This fitting joins a drone's leg to its body. Datum: the point where the leg's axis meets the hull's flat underside.

The leg is a 25 mm tube with a 1 mm wall, splayed 20° outward from vertical. Its top end stops 14 mm below the datum along the leg, and a 4 mm cross pin passes it 36 mm below, parallel to the aircraft's length.

The body's metal deck lies 2 mm above the hull's underside and has four M4 nuts, at ±21 mm along the aircraft and ±5.5 mm across. The plastic hull between must not be clamped; its window there is 51 x 25 mm. Screws can come only from below.

In flight the leg pulls down with about 200 N. A landing at 1.5 m/s and 55 kg pushes it up and sideways. Legs get bent in rental use and must come out with hand tools. Make 400 a year.

The two loads take different paths. On landing the tube's end bears on a shoulder inside the socket, where the bore narrows to 20 mm. In flight the 4 mm pin carries the pull: 200 N on two walls of 1.95 mm is 13 MPa.

The seat is 25.1 mm wide and 38 mm deep, to resist the sideways push. A slit and one M3 screw pinch it on the tube, so a bent leg comes out once the screw is loose and the pin driven out.

A wedge on top takes up the 20°. On it a land of 50 x 24 mm rises 2 mm through the hull's window and bears on the deck, so the plastic isn't squeezed. The M4 heads sit in 7.5 mm counterbores, reached from below.

At this volume I mill it from 6061. The sleeve is cut upright. For the slit, which takes a 50 mm saw, and for the holes of pin and pinch screw the part lies on its side; the slanting flange follows in soft jaws that tilt the part. It is anodised.

CAD program (build123d, mm):

```python
"""Leg socket."""

import math
from functools import cache
from itertools import product as pairs
from build123d import *

SEAT_PLAY = 0.1
CLEAR = {3: 3.4, 4: 4.5, 5: 5.5, 6: 6.6}  # ISO 273, medium
SLIT = 1.5
LEAD_IN = 0.5
SHELL = 2
SLIT_SAW_D = 50
SLIT_L = 10
LEG_D = 25
SPLAY = 20
SOCKET_D, SOCKET_L, SOCKET_FLANGE, SOCKET_WEDGE, SOCKET_STOP, SOCKET_LUG = 30, 52, (54, 31), 11.5, 14, (10, 22.5)
SOCKET_LAND, SOCKET_GRIP = (50, 24, 5), 5.5  # the land passes the hull and bears on the deck
LEG_PIN_D = 4
SOCKET_PIN_Z = -36
SOCKET_SCREWS = list(pairs((-21, 21), (-5.5, 5.5)))
END = Plane.YZ
UP = (0, 0, 1)


def sin(degrees):
    return math.sin(math.radians(degrees))


def cos(degrees):
    return math.cos(math.radians(degrees))


def hole(at, along, d, depth):
    """A plain hole from a point, cut in the part being built."""
    add(Solid.make_cylinder(d / 2, depth, Plane(at, z_dir=along)), mode=Mode.SUBTRACT)


def lead_in(at, along, d):
    add(Solid.make_cone(d / 2 + LEAD_IN, d / 2 - LEAD_IN, 2 * LEAD_IN, Plane(at, z_dir=along)), mode=Mode.SUBTRACT)


def seat(at, along, d, depth):
    """A hole for a tube, pin or bearing, chamfered at its mouth."""
    hole(at, along, d, depth)
    lead_in(at, along, d)


def corners(sketch, inside):
    """The sharp corners of a sketch: those that point into it, or those that point out."""
    found = []
    for face in sketch.faces():
        for vertex in face.vertices():
            at = Vector(vertex)
            ways = [e % 0 if (e @ 0 - at).length < 1e-4 else -(e % 1) for e in face.edges()
                    if not e.is_closed and min((e @ 0 - at).length, (e @ 1 - at).length) < 1e-4]
            if len(ways) == 2 and (between := ways[0] + ways[1]).length > 0.05:
                if face.is_inside(at + between.normalized() * 0.1) != inside:
                    found.append(vertex)
    return found


def outline(points):
    """A face through corners (x, y) or (x, y, radius)."""
    with BuildSketch() as sketch:
        area = sum(a[0] * b[1] - a[1] * b[0] for a, b in zip(points, [*points[1:], points[0]]))
        Polygon(*[p[:2] for p in points][::1 if area > 0 else -1], align=None)
        for x, y, radius in (p for p in points if len(p) > 2):
            fillet(sketch.vertices().sort_by_distance((x, y, 0))[0], radius)
    return sketch.sketch


SOCKET_SCREW = (SOCKET_D / 2 + 3.5, 6 - SOCKET_L)  # y and z of the pinch screw


@cache
def make_leg_socket():
    """z runs up the leg to the hull's underside, y points inboard; the wedge on top takes up the splay. It is screwed on from below."""
    hull = Plane((0, 0, 0), x_dir=(1, 0, 0), z_dir=(0, -sin(SPLAY), cos(SPLAY)))
    (length, width), (lug, reach) = SOCKET_FLANGE, SOCKET_LUG
    half = [(length / 2, -width / 2, 4), (length / 2, width / 2, 4), (lug / 2 + 1, reach)]
    with BuildPart() as part:
        extrude(Plane.XY.offset(-SOCKET_WEDGE) * outline(half + [(-x, *rest) for x, *rest in reversed(half)]), 2 * SOCKET_WEDGE, dir=UP)
        split(bisect_by=hull, keep=Keep.BOTTOM)
        with BuildSketch(hull):
            RectangleRounded(*SOCKET_LAND)
        extrude(amount=SHELL)
        with BuildSketch(Plane.XY.offset(-SOCKET_WEDGE)) as sleeve:
            Circle(SOCKET_D / 2 - 0.5)
            add(outline([(-lug / 2, 0), (-lug / 2, reach, 1), (lug / 2, reach, 1), (lug / 2, 0)]))
            fillet(corners(sleeve.sketch_local, True), 5.2)
        extrude(amount=SOCKET_WEDGE - SOCKET_L)
        seat((0, 0, -SOCKET_L), UP, LEG_D + SEAT_PLAY, SOCKET_L - SOCKET_STOP)
        hole((0, 0, -SOCKET_L), UP, LEG_D - 5, 2 * SOCKET_L)
        with BuildSketch(END):
            with Locations((LEG_D / 2 - 3 + SLIT_SAW_D / 2, -SOCKET_L)):
                SlotCenterToCenter(2 * SLIT_L, SLIT_SAW_D, rotation=90)
        extrude(amount=SLIT / 2, both=True, mode=Mode.SUBTRACT)
        hole((SOCKET_D, 0, SOCKET_PIN_Z), (-1, 0, 0), LEG_PIN_D, 2 * SOCKET_D)
        hole((0, *SOCKET_SCREW), (-1, 0, 0), CLEAR[3], 10)
        hole((-lug / 2, *SOCKET_SCREW), (-1, 0, 0), 6, 10)
        hole((0, *SOCKET_SCREW), (1, 0, 0), 3, 10)
        for x, y in SOCKET_SCREWS:
            hole(hull.from_local_coords((x, y, SHELL)), -hull.z_dir, CLEAR[4], SHELL + SOCKET_GRIP)
            hole(hull.from_local_coords((x, y, -SOCKET_GRIP)), -hull.z_dir, 7.5, SOCKET_WEDGE)
    return part.part


result = make_leg_socket()
```
